Spine of a torch lifter on a cutting machine: it hangs from a carriage deck, runs on a guide behind it and holds the lifter's two end blocks in front. Heights are from its lower end.

- Top edge: butts under the deck at 268 mm; three M6 screws from above, at 0 and ±45 mm from the centre line.
- Rear: two guide blocks centred at ±38 mm, height 133 mm, each on four M5 screws, 30 mm across by 32 mm high.
- Front: end blocks centred at heights 7.5 and 260.5 mm, each with M5 screws at ±22 mm and 6 mm dowels at ±54 mm.
- Two M8 x 1 sensors, 8 mm left of centre, at heights 51 and 217 mm.
- Side sheets, 130 mm apart, each with an M4 screw at height 133 mm.
- A slide moves up and down 14 mm ahead of the guide blocks' faces. Nothing may touch it.
- Thrust 270 N, 39 mm ahead of those faces. 60 a year.

Only 14 mm lies between the guide blocks and the moving slide, and screws must enter the plate's edges as well. A 12 mm plate satisfies both: it leaves 2 mm of air, and 3 mm of metal on each side of an M6 thread in the top edge.

The thrust makes about 11 N m, little for a plate 130 mm wide, so aluminium 6061 does and keeps the carriage light. It is sawn from flat bar, 130 x 268 mm.

The guide blocks' screws go in from the front, where the slide passes. Their heads sink into counterbores 5.5 mm deep, which leave 6.5 mm under them.

Ends and dowel holes are milled in one set-up, since they decide whether the lifter stands square to the deck, and with it to the guide. The block holes are made in the same set-up, but don't set the angle: at 5.5 mm they leave the M5 screws 0.25 mm of play all round, so these are tightened once the top edge lies against the deck. The threads in the edges only hold, so they are drilled in a jig afterwards.

The part in CadQuery (millimetres):

```python
"""Back plate. y is the height above the floor; the front face is on top."""

import cadquery as cq

BOTH = (1, -1)
CLEAR = {3: 3.4, 4: 4.5, 5: 5.5, 6: 6.6, 8: 9, 10: 11}  # clearance holes by thread
BRIDGE_TUBE = (80, 120, 5, 8)
BLOCK_TOP = 45
BLOCK_HOLES = (30, 32)
SINK_M5 = (10, 5.5)  # counterbore
BEAM_TOP = 928
BEAM_LOW = BEAM_TOP - BRIDGE_TUBE[1]
FRONT_GUIDE_Z = BEAM_LOW + 30
DECK_Z = BEAM_TOP + BLOCK_TOP
X_BLOCK = 38
LIFTER_W = 130
LIFTER_LOW = 705
BACK_PLATE_T = 12
LIFTER_H = DECK_Z - LIFTER_LOW
DECK_SCREWS, END_SCREW = (-45, 0, 45), 22
END_T = 15
DOWEL = 6
END_DOWEL = 54
BUSH_LONG = 57
BUSH_WAIST = 43.4
SLIDE = (108, 50, BUSH_WAIST - 0.2)
SLIDE_MIDDLE = 850.5
SLIDE_Z = SLIDE_MIDDLE - SLIDE[2] / 2
PAD_H = 20
PAD_Z = (LIFTER_LOW + END_T, DECK_Z - END_T - PAD_H)
LIMIT_X = -8
RUN_OUT = 9
SENSOR_D = 8
Z_RANGE = (PAD_Z[0] + PAD_H + BUSH_LONG / 2 - SLIDE_MIDDLE, PAD_Z[1] - BUSH_LONG / 2 - SLIDE_MIDDLE)


def grid(dx, dy, x=0, y=0):
    return [(x + i * dx / 2, y + j * dy / 2) for i in BOTH for j in BOTH]


FRONT_BLOCK_SCREWS = [p for side in BOTH for p in grid(*BLOCK_HOLES, side * X_BLOCK, FRONT_GUIDE_Z)]
END_Z = (LIFTER_LOW + END_T / 2, DECK_Z - END_T / 2)
END_DOWELS = [(side * END_DOWEL, z) for z in END_Z for side in BOTH]
LIMIT_Z = (SLIDE_Z + Z_RANGE[0] + RUN_OUT, SLIDE_Z + SLIDE[2] + Z_RANGE[1] - RUN_OUT)

t = BACK_PLATE_T
plate = (
    cq.Workplane("XY", origin=(0, LIFTER_LOW + LIFTER_H / 2, 0))
    .box(LIFTER_W, LIFTER_H, t, centered=(True, True, False))
    .faces(">Z")
    .workplane(origin=(0, 0, t))
    .pushPoints(FRONT_BLOCK_SCREWS)
    .cboreHole(CLEAR[5], *SINK_M5)
    .pushPoints([(side * END_SCREW, z) for side in BOTH for z in END_Z])
    .hole(CLEAR[5])
    .pushPoints(END_DOWELS)
    .hole(DOWEL)
    .pushPoints([(LIMIT_X, z) for z in LIMIT_Z])
    .hole(SENSOR_D)
)
plate = (
    plate.faces(">Y")
    .workplane(origin=(0, DECK_Z, t / 2))
    .pushPoints([(s, 0) for s in DECK_SCREWS])
    .hole(6, 16)
)
for side, face in zip(BOTH, (">X", "<X")):
    plate = plate.faces(face).workplane(origin=(side * LIFTER_W / 2, FRONT_GUIDE_Z, t / 2)).hole(4, 11)

result = plate
```
